- Carries two suction cups, one near each end, in the cup frame of a glass lifter.
- Datum: the middle of the upright's length, at its rear face.
- Each cup's stem runs in a guide, 30 mm across, 400 mm from the middle. It is pressed in from behind up to a shoulder and held in front by a circlip, with 40.7 mm between them.
- Two cross members, 40 mm square, meet the inner side 55 mm above and below the middle.
- A hose tee is fixed on the front by one M4 screw, 55 mm above the middle.
- Load: half of a 150 kg pane. If one vacuum circuit fails, a single cup takes it all, 736 N, with the glass 101 mm ahead of the datum.
- The ends must stay inside the cups' outline, 525 mm from the middle.
- 40 a year; site dust and rain.

The guide needs two seats 40 mm apart, and a 40 mm square tube offers just that: its front and rear walls. Both are bored to 30 mm in one pass, so the stem stands square to the frame without a welded boss.

The failed circuit is the case to check. 736 N at 325 mm from the nearer cross member gives 0.24 kN m, and 40 x 40 x 3 tube in S355 has about 4.7 cm³: 51 MPa. At the guide's hole little wall is left, but there only the pane's offset bends the tube. 736 N x 81 mm is 60 N m, or about 38 MPa.

At 880 mm long, the tube runs 40 mm past the middle of each guide. That keeps the bores away from the open ends, and the ends stay well inside the cups.

The tee's M4 thread is in the front wall only, since the hoses lie on that side.

CAD program (build123d, mm):

```python
"""Upright. x runs up its length and z forward, to the glass; the origin is on the tube's axis, 20 mm ahead of the rear face."""

from build123d import *

TUBE, TUBE_WALL, UPRIGHT_L, CROSS_PITCH = 40, 3, 880, 110
CUP_UP = 800
GUIDE_D = 30
UP = Rot(0, 0, 0)
SIDES = (-1, 1)


def box_section(width, height, wall):
    """EN 10219 hollow section, across x."""
    with BuildSketch(Plane.YZ) as sketch:
        RectangleRounded(width, height, 2 * wall)
        RectangleRounded(width - 2 * wall, height - 2 * wall, wall, mode=Mode.SUBTRACT)
    return sketch.sketch


def holes(points, diameter, plane=Plane.XY):
    """Through holes, square to the plane."""
    with Locations(*[plane.location * Pos(x, y) for x, y in points]):
        Hole(diameter / 2)


def rod(diameter, start, end, place=UP, mode=Mode.ADD):
    with Locations(place * Pos(0, 0, (start + end) / 2)):
        Cylinder(diameter / 2, abs(end - start), mode=mode)


def bore(diameter, start, end, place=UP):
    rod(diameter, start, end, place, Mode.SUBTRACT)


with BuildPart() as tube:
    extrude(box_section(TUBE, TUBE, TUBE_WALL), UPRIGHT_L / 2, both=True)
    holes([(side * CUP_UP / 2, 0) for side in SIDES], GUIDE_D)
    bore(4, 0, TUBE, Pos(CROSS_PITCH / 2, 0))  # for the hose tee

result = tube.part
```
